Behind the lower front of a robot's head sits a laser scanner, 100 mm wide. It needs a cover that its beam can pass and that closes the head to rain.

- The head's wall is 3 mm thick. A recess in it, 2 mm deep, takes the cover.
- The recess has six corners, each rounded to 6 mm. It is 136 mm wide along the top and 67 high. The sides drop straight for 53 mm; from there the bottom slopes in to a 40 mm flat.
- A ledge 3 mm wide runs round the opening.
- The scanner's front is 5 mm behind the ledge's front face.
- The outside should be smooth, with no edge to hold mud.
- Two a year.

A curved cover would need forming and would bend the beam, so this one is flat. It is laser cut from acrylic sheet, whose six-cornered outline costs no more than a rectangle.

At 2 mm thick it fills the recess and lies flush with the head, so mud wipes off and finds no step. The outline is 0.3 mm smaller than the recess all round, 135.4 mm wide and 66.4 high, which allows for the printed edge. The ledge gives the glue almost 3 mm of width, outside the opening.

The pane has no holes or screws, so nothing stands in the scanner's field and there is nothing more to seal. It is tinted dark. The grade has to be chosen for the scanner's wavelength, and the loss of range through it is still to be tested.

The model, in build123d:

```python
"""Scanner window."""

import math
from build123d import *

VISOR_OUTLINE = ((20, 62), (68, 76), (68, 129))
PANE_T = 2
X, Y, Z = Vector(1, 0, 0), Vector(0, 1, 0), Vector(0, 0, 1)


def both(half):
    """An outline from its right half."""
    return [*half, *((-p[0], *p[1:]) for p in reversed(half) if p[0])]


def outline(points):
    """A closed sketch; a third number rounds that corner."""
    with BuildSketch() as sketch:
        turn = sum(a[0] * b[1] - a[1] * b[0] for a, b in zip(points, [*points[1:], points[0]]))
        Polygon(*(p[:2] for p in (points if turn > 0 else points[::-1])), align=None)
        for p in points:
            if len(p) > 2:
                fillet(sketch.vertices().sort_by_distance(Vector(*p[:2]))[0], p[2])
    return sketch.sketch


def inset(shape, by):
    with BuildSketch() as sketch:
        add(shape)
        offset(amount=-by)
    return sketch.sketch


def pad(sketch, axis, start, end, mode=Mode.ADD):
    """Extrudes a sketch along x (drawn in y, z), y (drawn in x, z) or z."""
    plane = Plane.YZ.offset(start) if axis is X else Plane.XZ.offset(-start) if axis is Y else Plane.XY.offset(start)
    extrude(plane * sketch, abs(end - start), dir=axis * math.copysign(1, end - start), mode=mode)


def visor_outline(less=0):
    shape = outline([(*p, 6) for p in both(VISOR_OUTLINE)])
    return inset(shape, less) if less else shape


sketch = visor_outline(0.3)
thickness = PANE_T

with BuildPart() as plate:
    pad(sketch, Z, 0, thickness)

result = plate.part
```
